- Purpose: holds a cycloidal reducer in the front wall of a welded column, with the motor's adapter on the other side.
- Datum: turning axis, and the plane of the reducer's flange (z = 0, column behind it).
- Reducer: flange 208 in diameter; pilot 179, reaching 34 behind the flange; sixteen M8 screws on radius 97, the first at 11.25°, reaching 17 behind the flange.
- Adapter: flange 212, cut flat 101 above the axis; eight M8 screws on the same radius, first at 22.5°, reaching 13 into this piece. The pilot must enter the adapter by 10, where its ring seals.
- A 10 mm gauge pin enters from the front, 125 below the axis, to set the machine's zero.
- Column wall: 7.94 thick, 299.8 wide. The column's top plate begins 103.5 above the axis.
- Torque: 962 N m standing, 2,500 N m peak.
- Quantity: 60 a year.

Two faces and one bore decide this piece: they hold reducer and adapter in line. It is laser-cut from 25.4 mm S235 plate, welded into the wall, and only then machined, because welding would pull a finished bore out of round.

All machining is done from outside in one set-up. The front is skimmed by 0.7 mm and the bore cut to 179.03 mm. Through that bore a cutter faces a 218 mm land on the back. The land leaves 24 mm of thickness, so the 34 mm pilot enters the adapter by the 10 mm asked.

All 24 M8 threads go right through. They share one circle, 19 mm apart at the closest. The plate is 236 mm wide and stops 0.1 mm below the column's top plate; the land is cut flat at 102 mm for the same reason. Below, it reaches 145 mm from the axis, to give the gauge pin's 10.02 mm hole 15 mm of metal. That hole is blind, 16 mm deep.

The model, in CadQuery:

```python
"""Reducer seat. The reducer's flange lies on z = 0; the bore takes its pilot, and the land on the back the motor adapter."""

import math
import cadquery as cq


def circle(r, count, start=0):
    """Points evenly spaced on a bolt circle."""
    return polar(r, [start + 360 * k / count for k in range(count)])


def polar(r, angles):
    return [(r * math.cos(math.radians(a)), r * math.sin(math.radians(a))) for a in angles]


LEAD = 0.5  # lead-in of dowel holes and small seats
BIG_LEAD = 1  # lead-in of pilots and bores
SLIP = 0.02
WELD_GAP = 0.1  # a side, round a piece that is let into another; the welder grinds it open to a root gap of 0.5
CROWN = 113
TOP_T = 9.53
RV_PILOT = 179
RV_BOLT_R = 97
RV_SCREWS = circle(RV_BOLT_R, 16, 11.25)
SEAT_W, SEAT_LOW, SEAT_R = 236, 145, 20
SEAT_HIGH = CROWN - TOP_T - WELD_GAP
SEAT_PLATE = 25.4
SEAT_SKIM = 0.7
SEAT_T = 24
SEAT_LAND, SEAT_LAND_TOP, SEAT_LAND_R = 218, 102, 40  # on the back, cut through the bore; it stays under the column's top
ZERO_PIN, ZERO_AT, ZERO_DEEP = 10, (0, -125), 16  # with the frame level, a gauge pin passes through the faceplate into the seat: the axis' zero
SEAT_BORE = RV_PILOT + 0.03  # H7
ADAPTER_SCREWS = circle(RV_BOLT_R, 8, 22.5)


def seat_land():
    above = cq.Workplane(origin=(0, SEAT_LAND_TOP, -SEAT_T)).box(
        SEAT_LAND, SEAT_LAND, 3 * SEAT_PLATE, centered=(True, False, True)
    )
    return (
        cq.Workplane(origin=(0, 0, -SEAT_T))
        .circle(SEAT_LAND / 2)
        .extrude(-SEAT_PLATE)
        .cut(above)
        .edges("|Z")
        .edges(">Y")
        .fillet(SEAT_LAND_R)
    )


seat = (
    cq.Workplane(origin=(0, (SEAT_HIGH - SEAT_LOW) / 2, 0))
    .rect(SEAT_W, SEAT_HIGH + SEAT_LOW)
    .extrude(SEAT_SKIM - SEAT_PLATE)
    .edges("|Z")
    .fillet(SEAT_R)
    .cut(seat_land())
    .faces(">Z")
    .workplane(origin=(0, 0, 0))
    .cskHole(SEAT_BORE, SEAT_BORE + 2 * BIG_LEAD, 90)
    .pushPoints(RV_SCREWS + ADAPTER_SCREWS)
    .hole(8)
    .pushPoints([ZERO_AT])
    .cskHole(ZERO_PIN + SLIP, ZERO_PIN + SLIP + 2 * LEAD, 90, depth=ZERO_DEEP)
)

result = seat
```
